Input shaft of a right-angle gearbox, 300 a year. All positions are along the shaft from the point where the two shafts' axes cross.

The tractor's drive shaft pushes onto the outer end, at 252: 1 3/8 inch, six splines, ISO 500 type 1, with its locking groove. It turns at 540 rpm, and a clutch limits it to 650 N·m.

At the inner end it drives a straight bevel wheel of 19 teeth, module 7, at 12/19 of the input speed, with 0.3 mm of backlash. The wheel's teeth cover the outer third of the cone.

Two tapered roller bearings, 35 bore and 18.25 wide, start at 76 and 122. Each has a 0.5 mm shim on the side away from the other, for setting mesh and end play. A seal for a 35 mm shaft sits at 145 to 155. The shaft enters the housing with its bearings and seal through a 100 mm bore; the wheel goes in through a window at the back. The gears run in oil.

With 12 teeth, the root radius at the small end is only 22.7 mm. A separate pinion bored for a 35 mm shaft would keep about 5 mm of wall before any key is cut. So pinion and shaft are one piece.

The teeth need a hard skin and a tough core: 16MnCr5, turned, milled, carburised 1 mm deep to 58 HRC, with the bearing seat and the surface under the seal ground afterwards, the latter without feed along the shaft, as spiral marks would pump oil out. The weakest section is the spline's 27.9 mm root, where 650 N·m gives 16 × 650,000 / (π × 27.9³) = 152 MPa.

The pinion is 94.6 mm over its teeth, so it passes the 100 mm bore. Behind it a 46 mm shoulder at 75.5 backs the first shim and bearing. In a plain corner, the radius that a tool or grinding wheel leaves would hold the flat shim off the shoulder by up to its own size, so the corner has an undercut, DIN 509 F 0.8 × 0.3. The shoulder still backs the shim from 39 mm outwards, and the 34.42 mm left under the seat is well above the spline's root. One 35 mm seat carries both bearings, and a groove just past the second shim takes a retaining ring. The shaft stays 35 mm under the seal, then narrows through a cone to the spline, which avoids a sharp step. The locking groove lies 38 mm from the end.

The part in CadQuery (millimetres):

```python
"""Pinion shaft."""

import cadquery as cq
from math import acos, atan2, cos, degrees, dist, pi, radians, sin, sqrt, tan

MODULE, PINION_Z, WHEEL_Z, TOE, BACKLASH = 7, 12, 19, 2 / 3, 0.3
SEAT_35 = 35.02
PINION_SEATS = (76, 122)
TAPER, SHIM = 18.25, 0.5  # width of a 30207 bearing; a shim behind each gear sets the mesh, and one at each far bearing 0 to 0.05 of end play
PTO_D, PTO_ROOT, PTO_TOOTH, PTO_FROM, PTO_END = 34.85, 27.9, 8.6, 172, 252  # ISO 500 type 1: 1 3/8 inch, 6 splines
PTO_GROOVE = (38, 29.4, 6.8)  # from the end, diameter, radius


def toward(point, length, angle):
    return point[0] + length * cos(radians(angle)), point[1] + length * sin(radians(angle))


def cut_around(blank, tool, count):
    """Cut the tool from the blank at equal steps about z."""
    # the spline roots run flush into the shaft's neck and stay faces of their own
    for i in range(count):
        blank = blank.cut(tool.rotate((0, 0, 0), (0, 0, 1), 360 * i / count), clean=False)
    return blank


def involute(pitch_r, r):
    """How far a 20 degree flank has turned from the pitch circle at radius r."""
    a, b = acos(min(1, pitch_r * cos(radians(20)) / r)), radians(20)
    return tan(a) - a - tan(b) + b


def heel(teeth, height):
    """Radius and z of a bevel gear's point that lies so far above the pitch circle at the heel."""
    mate = PINION_Z + WHEEL_Z - teeth
    return toward((MODULE * teeth / 2, MODULE * mate / 2), height, -degrees(atan2(teeth, mate)))


def bevel_gap(teeth):
    """The tooth gap's section at the heel, with a full round root; each flank gives a quarter of the backlash."""
    mate = PINION_Z + WHEEL_Z - teeth
    cone = atan2(teeth, mate)
    pitch_r, root_r = MODULE * teeth / 2 / cos(cone), MODULE / 2
    flank = []
    for r in (max(pitch_r - 0.7 * MODULE, pitch_r * cos(radians(20)) + 0.3), pitch_r + 0.15 * MODULE, pitch_r + 1.1 * MODULE):
        flank.append(toward((-pitch_r, 0), r, degrees((pi * MODULE + BACKLASH) / 4 / pitch_r + involute(pitch_r, r))))
    centre = (root_r - 1.35 * MODULE, 0)
    foot = toward(centre, root_r, degrees(atan2(flank[0][1], flank[0][0] - centre[0]) + acos(root_r / dist(centre, flank[0]))))
    over = lambda p: (p[0], -p[1])
    r, z = heel(teeth, 0)
    return (
        cq.Workplane(cq.Plane(origin=(r, 0, z), xDir=(cos(cone), 0, -sin(cone)), normal=(r, 0, z)))
        .moveTo(*over(foot))
        .threePointArc((centre[0] - root_r, 0), foot)
        .lineTo(*flank[0])
        .threePointArc(flank[1], flank[2])
        .lineTo(*over(flank[2]))
        .threePointArc(over(flank[1]), over(flank[0]))
        .close()
        .val()
    )


def bevel_teeth(blank, teeth):
    section = bevel_gap(teeth)
    gap = cq.Solid.makeLoft([section.scale(k) for k in (0.55, 1.06)], True)
    return cut_around(blank, cq.Workplane(obj=gap), teeth)


def bevel_rim(teeth):
    """The toe's recess (radius, floor), and the rim's contour from toe to heel."""
    tip, root = heel(teeth, 0.9 * MODULE), heel(teeth, -1.35 * MODULE)
    return (round(TOE * root[0] + 0.5), round(TOE * root[1] + 2)), [(TOE * tip[0], TOE * tip[1]), tip, heel(teeth, -1.6 * MODULE)]


PINION_CLIP, RECESS_R = PINION_SEATS[1] + TAPER + SHIM, 1.5


def pinion_blank():
    _, rim = bevel_rim(PINION_Z)
    points = [
        (0, rim[0][1]),
        *rim,
        (24, rim[-1][1]),
        (23, rim[-1][1] + 1),
        (23, PINION_SEATS[0] - SHIM),
        (SEAT_35 / 2, PINION_SEATS[0] - SHIM),
        (SEAT_35 / 2, PINION_CLIP - 0.1),
        (33 / 2, PINION_CLIP - 0.1),
        (33 / 2, PINION_CLIP + 1.5),
        (35 / 2, PINION_CLIP + 1.5),
        (35 / 2, PTO_FROM - 12),
        (PTO_ROOT / 2, PTO_FROM - 4),
        (PTO_ROOT / 2, PTO_FROM),
        (PTO_D / 2, PTO_FROM + 4),
        (PTO_D / 2, PTO_END - 2),
        (PTO_D / 2 - 2, PTO_END),
        (0, PTO_END),
    ]
    return cq.Workplane("XZ").polyline(points).close().revolve(360, (0, 0, 0), (0, 1, 0))


def undercut(r, z):
    """DIN 509 F 0.8 x 0.3, where a seat meets a shoulder at z: 0.3 into the seat, 0.2 into the shoulder and 2.5 wide."""
    centre, run_out = (r + 0.5, z + 0.6), (r - 0.3, z + 2.5 - 0.3 / tan(radians(15)))
    corner = toward(centre, 0.8, -82)
    # both slopes run on into the open, past the seat and the shoulder
    return (
        cq.Workplane("XZ")
        .moveTo(*toward(run_out, 2, 75))
        .lineTo(*run_out)
        .lineTo(r - 0.3, centre[1])
        .threePointArc(toward(centre, 0.8, 225), corner)
        .lineTo(*toward(corner, 2, 8))
        .close()
        .revolve(360, (0, 0, 0), (0, 1, 0))
    )


def pto_gap():
    apex = (PTO_TOOTH, 0)
    # along the flank from the apex to the root circle
    reach = sqrt((PTO_ROOT / 2) ** 2 - (PTO_TOOTH * sin(radians(30))) ** 2) - PTO_TOOTH * cos(radians(30))
    return (
        cq.Workplane("XY", origin=(0, 0, PTO_FROM))
        .moveTo(*toward(apex, reach, -30))
        .lineTo(*toward(apex, 20, -30))
        .lineTo(*toward(apex, 20, 30))
        .lineTo(*toward(apex, reach, 30))
        .threePointArc((PTO_ROOT / 2, 0), toward(apex, reach, -30))
        .close()
        .extrude(PTO_END - PTO_FROM)
        .edges("|Z")
        .edges("<X")
        .fillet(2.1)
    )


(r, floor), _ = bevel_rim(PINION_Z)
back, d, radius = PTO_GROOVE
recess = cq.Workplane("XY").circle(r).extrude(floor).faces(">Z").edges().fillet(RECESS_R)
groove = cq.Workplane("XZ").moveTo(d / 2 + radius, PTO_END - back).circle(radius).revolve(360, (0, 0, 0), (0, 1, 0))
corner = undercut(SEAT_35 / 2, PINION_SEATS[0] - SHIM)  # lets the first shim lie flat on the shoulder
blank = pinion_blank().cut(recess).cut(groove).cut(corner)

result = bevel_teeth(cut_around(blank, pto_gap(), 6), PINION_Z)
```
